- Keeps two folded propeller blades still while a drone is parked or on the road. Taken off by hand before flight.
- Datum: the axis of the arm, a level tube 41.28 mm across.
- Both blades lie along the arm, side by side, 118 mm above its axis. Over rotors of both hands, they reach at most from 35 mm on one side to 77 mm on the other.
- Each is about 3.5 mm thick, but lies tilted by 7 degrees and takes up 7.6 to 8.6 mm of height.
- The holder goes on from the side; the way along the arm is blocked by the motor.
- It must not mark the blades' carbon skin. Wind and road shake.
- 900 a year.

It has to grip a tube and two thin blades without scratching them, and come off by hand. Firm EVA foam of 45 Shore A does all this in one piece. Cut flat from 25 mm sheet by laser, it needs no mould.

The hole for the arm is 40.5 mm, so the foam squeezes the tube by 0.8 mm. It opens to one side through a 34 mm throat, which has to spread by 7 mm and then snaps shut behind the tube. A flared mouth guides it on.

The blades lie in a slot 118 x 7 mm, centred 118 mm above the arm. The foam gives where a tilted blade needs more.

The slot is shut at the throat's side by a lip that hangs 3 mm below the slot's floor, behind a 1 mm cut. The crew lifts the lip over the blades; once down, it hooks them in.

The part in build123d (millimetres):

```python
"""Blade holder. Firm EVA foam, 45 Shore A, pushed on from the side. Its throat snaps over the arm; its lip is lifted over both blade tips,
and the square hook at the lip's end shuts them in. Drawn lying flat: z is the arm's axis, and y points up."""

from build123d import *

HUB_SEAT_Z = 112
EYE_T = 10
SHIM_T = 1
BLADE_Z = HUB_SEAT_Z + SHIM_T + EYE_T / 2
HOLDER_T = 25
HOLDER_GRIP = 40.5
HOLDER_THROAT = 34
HOLDER_OUTLINE = [(-46, 140), (100, 140), (102, 0), (80, -64), (2, -78), (-44, -50)]
HOLDER_SLOT_Y, HOLDER_SLOT_L, HOLDER_SLOT_H = 23, 118, 7
HOLDER_MOUTH, HOLDER_HOOK = 1, 3

end, sill = HOLDER_SLOT_Y - HOLDER_SLOT_L / 2, BLADE_Z - HOLDER_SLOT_H / 2 - HOLDER_HOOK
with BuildPart() as holder:
    with BuildSketch() as plate:
        Polygon(*HOLDER_OUTLINE[::-1], align=None)
        fillet(plate.vertices(), 14)
        Circle(HOLDER_GRIP / 2, mode=Mode.SUBTRACT)
        Polygon((0, -HOLDER_THROAT / 2), (0, HOLDER_THROAT / 2), (-20, HOLDER_THROAT / 2), (-50, 28), (-50, -28), (-20, -HOLDER_THROAT / 2), align=None, mode=Mode.SUBTRACT)
        fillet([v for v in plate.vertices() if v.X < -40 and abs(v.Y) < 30], 6)
        with Locations((HOLDER_SLOT_Y, BLADE_Z)):
            RectangleRounded(HOLDER_SLOT_L, HOLDER_SLOT_H, 1, mode=Mode.SUBTRACT)
        with Locations((end + HOLDER_MOUTH, sill - HOLDER_MOUTH)):
            Rectangle(HOLDER_MOUTH, HOLDER_SLOT_H, align=(Align.MAX, Align.MIN), mode=Mode.SUBTRACT)
            Rectangle(HOLDER_SLOT_L, HOLDER_MOUTH, align=(Align.MAX, Align.MIN), mode=Mode.SUBTRACT)
    extrude(amount=HOLDER_T)

result = holder.part
```
